Needed at 100,000 a year, this cover closes the underside of a small servo and secures its lead. Take the servo's underside as height 0. The case above ends in a rim at 2.7 mm, 40.5 × 20.0 mm outside with 1.0 mm walls. Four 2 mm screws enter from below at 17.9 mm and 7.65 mm either side of the centre; their heads, 3.3 mm wide and 1.4 mm high, may not stand out below 0. Round each screw the case has a column of 2.0 mm radius, which fills the corner inside the walls and ends level with the rim. A circuit board lies at 3.5 with small components under it.

At the middle of one end wall, three 1.35 mm cores leave through a notch 1.4 mm high above the rim. A rubber block, open below, covers them for 1.9 mm outside the wall, and its 7.0 mm wide collar sits just inside. A pull on the lead must not reach the solder joints.

The screw heads set the section. They seat at 1.9 mm in corner recesses of 2.3 mm radius, so they end 0.5 mm above the underside. That leaves a flange 0.8 mm thick under each head, for which I want glass-filled nylon, moulded.

The floor is 1.0 mm, leaving 2.5 mm for the components under the board. A lip 0.8 mm thick and 0.7 mm high centres the cover inside the rim with 0.1 mm of play, and stops 0.1 mm short of the board. It is interrupted for the rubber collar.

For the lead, a rib 0.4 mm high rises into the notch. It cuts the height from 1.4 to 1.0 mm, so each core is kinked and pinched by a quarter against the wall: strain relief without another part. A tongue runs out 1.9 mm to close the rubber block from below.

The model, in CadQuery:

```python
"""Bottom cover."""

import math

import cadquery as cq

case_l = 40.5
case_w = 20.0
corner_r = 1.3
wall = 1.0
lip_play = 0.1
flange_z = 1.9
low_seam = 2.7
screw_x, screw_y = 17.9, 7.65
screw_clear_d = 2.2
column_r = 2.0
lead_in, root_r = 0.3, 0.4
bevel, flange_edge_r = 1.2, 0.3
head_recess_r = 2.3
floor_t, low_lip_t, low_lip_h = 1.0, 0.8, 0.7
wire_pitch = 1.4
block_l = 1.9
block_root_w = 6.2
block_tip_w = 5.7
collar_w, collar_h, collar_t = 7.0, 2.4, 0.9
grip_h = 0.4  # the bottom cover's rib under the notch
screw_places = [(sx * screw_x, sy * screw_y) for sx in (-1, 1) for sy in (-1, 1)]


def level(z, x=0, y=0):
    return cq.Workplane("XY", origin=(x, y, z))


def rounded_sketch(length, width):
    return cq.Sketch().rect(length, width).vertices().fillet(corner_r)


def notched_block(z, length, width, notch_r, height):
    """A block whose corners are cut away round the four case screws."""
    notches = (
        level(z)
        .rarray(2 * (screw_x + 2 * notch_r), 2 * (screw_y + 2 * notch_r), 2, 2)
        .rect(6 * notch_r, 6 * notch_r)
        .extrude(height)
        .edges("|Z")
        .fillet(notch_r)
    )
    return level(z).rect(length, width).extrude(height).cut(notches)


def cover_flange():
    """The bottom cover's flange, with its rounded lower edge."""
    return (
        level(flange_z)
        .rect(case_l, case_w)
        .extrude(low_seam - flange_z)
        .edges("|Z")
        .fillet(corner_r)
        .faces("<Z")
        .edges()
        .fillet(flange_edge_r)
    )


cover = (
    cq.Workplane("XY")
    .placeSketch(
        rounded_sketch(case_l - 2 * bevel, case_w - 2 * bevel),
        rounded_sketch(case_l - 2 * flange_edge_r, case_w - 2 * flange_edge_r).moved(
            cq.Location(cq.Vector(0, 0, flange_z))
        ),
    )
    .loft(ruled=True)
    .intersect(notched_block(0, case_l + 1, case_w + 1, head_recess_r, flange_z))
    .union(cover_flange())
)

# The tongue that closes the cable outlet from below
tongue = [(-case_l / 2 + wall, block_root_w / 2), (-case_l / 2, block_root_w / 2), (-case_l / 2 - block_l, block_tip_w / 2)]
cover = cover.union(
    level(flange_z)
    .polyline(tongue + [(x, -y) for x, y in reversed(tongue)])
    .close()
    .extrude(low_seam - flange_z)
)

# The lip centres the cover in the middle case, and ends just short of the board
inset = 2 * (wall + lip_play)
lip = notched_block(low_seam, case_l - inset, case_w - inset, column_r + lip_play, low_lip_h)
cover = cover.union(lip.faces(">Z").edges().chamfer(lead_in))
inset += 2 * low_lip_t
pocket = notched_block(
    floor_t, case_l - inset, case_w - inset, head_recess_r + wall, low_seam + low_lip_h - floor_t
)
cover = cover.cut(pocket.faces("<Z").edges().fillet(root_r))

# Gap in the lip for the grommet's collar
cover = cover.cut(
    level(low_seam, -case_l / 2 + wall).box(
        2 * collar_t, collar_w + 2 * lip_play, collar_h, centered=(False, True, False)
    )
)

# Strain relief: a rib kinks the cores and pinches them by a quarter against the middle case's wall
rib_root = (wall + grip_h) / 2
rib_top = rib_root - grip_h / math.tan(math.radians(60))
cover = cover.union(
    cq.Workplane("XZ", origin=(-case_l / 2 + wall / 2, 0, low_seam))
    .polyline([(-rib_root, 0), (rib_root, 0), (rib_top, grip_h), (-rib_top, grip_h)])
    .close()
    .extrude(3 * wire_pitch / 2 - lip_play, both=True)
)

cover = cover.cut(level(0).pushPoints(screw_places).circle(screw_clear_d / 2).extrude(low_seam))

result = cover
```
